- Covers the gap between a robot's elbow and its rolling forearm, and bears the fixed half of the zero mark.
- Datum: the gear case's front face, on the forearm's axis; x forward, in mm.
- Gear case: round face, 138 across, with four M3 threads on a circle of 126, at 45° to the level.
- Inside: a fixed reducer flange, 115 across and 9 thick, then a hub of 112 that turns ±170° between x 18 and 32.
- In front: the forearm's flange, 126 across, begins at x 32 and turns with the hub.
- The forearm's half of the mark is a notch 4 wide, at the near side (−y), outward from radius 69, in a lug on its flange that reaches radius 73.
- No load but knocks. Indoors, in sight, 400 a year.

With the mark's lug standing out on one side, this ring isn't a plain turned part. A small sand casting in A356 gives ring and lug at once, and only the two faces, the bore, the holes and the mark are machined.

The ring is 31 mm long, which leaves 1 mm to the turning forearm. A bore of 115.3 mm slips over the reducer's flange and clears the hub by 1.6 mm all round. Outside it is 136 mm, with draft toward the gear case, so it stays just within the case's face.

The wall is about 10 mm, which has to hide the M3 screws' heads. They sink 12 mm into counterbores of 6.2 mm, with about 2 mm of metal on either side.

The lug stands 5.4 mm out at the near side, and a 4 mm notch in its front edge meets the forearm's.

The model, in FreeCAD:

```python
"""Neck ring. x counts from the elbow's axis, so the gear case's front face lies at x = 188."""

import math

import FreeCAD as App
import Part
from FreeCAD import Vector

CLEARANCE = {3: 3.4, 4: 4.5, 5: 5.5, 6: 6.6, 8: 9, 10: 11, 16: 17}
COUNTERBORE = {3: 6.2, 4: 8, 5: 10, 6: 11, 8: 15, 10: 18, 16: 32}
DRAFT = 1.2  # degrees, on what is cast in green sand
NOTCH_W, NOTCH_DEPTH = 4, 4  # a pair of notches lines up at each axis's zero
J4_FLANGE_D = 115
NECK_X = 188
RING_D = 136
RING_X = 219
RING_PCD = 126
X_AXIS = Vector(1, 0, 0)


def polar(r, angle):
    return r * math.cos(math.radians(angle)), r * math.sin(math.radians(angle))


def ring(pcd, n, start=0):
    return [polar(pcd / 2, start + 360 * k / n) for k in range(n)]


def oblong(x, y0, y1, z0, z1, r):
    """A rectangle with rounded corners, drawn in y and z."""
    corners = [(y0 + r, z0 + r, 180), (y1 - r, z0 + r, 270), (y1 - r, z1 - r, 0), (y0 + r, z1 - r, 90)]
    arcs = []
    for y, z, start in corners:
        arcs.append([Vector(x, y + u, z + v) for u, v in (polar(r, start + a) for a in (0, 45, 90))])
    edges = []
    for arc, following in zip(arcs, arcs[1:] + arcs[:1]):
        edges.append(Part.Arc(*arc).toShape())
        edges.append(Part.LineSegment(arc[2], following[0]).toShape())
    return Part.Wire(edges)


def drafted(height):
    """How far a drafted wall comes in over its height."""
    return height * math.tan(math.radians(DRAFT))


RING_SPOTS = ring(RING_PCD, 4, 45)
RING_L, RING_SINK, J4_NOTCH_Y = RING_X - NECK_X, 12, -RING_D / 2 - 3


def zero_lug(x0, x1, radius):
    """One of the two lugs that line up at J4's zero."""
    by = drafted(x1 - x0)
    y0, y1 = -radius - 6, -radius + 5
    return Part.makeLoft([oblong(x0, y0, y1, -6, 6, 4),
                          oblong(x1, y0 + by, y1 - by, -6 + by, 6 - by, 4 - by)], True, True)


def neck_ring_casting():
    section = Part.Face(Part.makePolygon([
        Vector(NECK_X, 0, 0),
        Vector(NECK_X, RING_D / 2 + drafted(RING_L), 0),
        Vector(RING_X, RING_D / 2, 0),
        Vector(RING_X, 0, 0),
        Vector(NECK_X, 0, 0),
    ]))
    collar = section.revolve(Vector(0, 0, 0), X_AXIS, 360)
    collar = collar.fuse(zero_lug(NECK_X, RING_X, RING_D / 2)).removeSplitter()
    # the two corners in which the lug's sides meet the ring
    corners = [e for e in collar.Edges
               if e.BoundBox.XLength > RING_L - 1 and -RING_D / 2 - 1 < e.CenterOfMass.y < -RING_D / 2 + 5]
    return collar.makeFillet(2, corners)


def j4_zero():
    """A zero mark that runs out over the lug's edge."""
    r, end = NOTCH_W / 2, J4_NOTCH_Y - 7
    arc = Part.Arc(Vector(RING_X, J4_NOTCH_Y, -r), Vector(RING_X, J4_NOTCH_Y + r, 0), Vector(RING_X, J4_NOTCH_Y, r))
    sides = Part.makePolygon([
        Vector(RING_X, J4_NOTCH_Y, r),
        Vector(RING_X, end, r),
        Vector(RING_X, end, -r),
        Vector(RING_X, J4_NOTCH_Y, -r),
    ])
    outline = Part.Wire([arc.toShape()] + sides.Edges)
    return Part.Face(outline).extrude(Vector(-NOTCH_DEPTH, 0, 0))


# bore
tools = [Part.makeCylinder((J4_FLANGE_D + 0.3) / 2, RING_L, Vector(NECK_X, 0, 0), X_AXIS)]
for y, z in RING_SPOTS:
    # gear case
    tools.append(Part.makeCylinder(CLEARANCE[3] / 2, RING_L, Vector(NECK_X, y, z), X_AXIS))
    # screw's head
    tools.append(Part.makeCylinder(COUNTERBORE[3] / 2, RING_SINK, Vector(RING_X - RING_SINK, y, z), X_AXIS))
# J4 zero
tools.append(j4_zero())

collar = neck_ring_casting()
for tool in tools:
    collar = collar.cut(tool)

result = collar
Part.show(result)
```
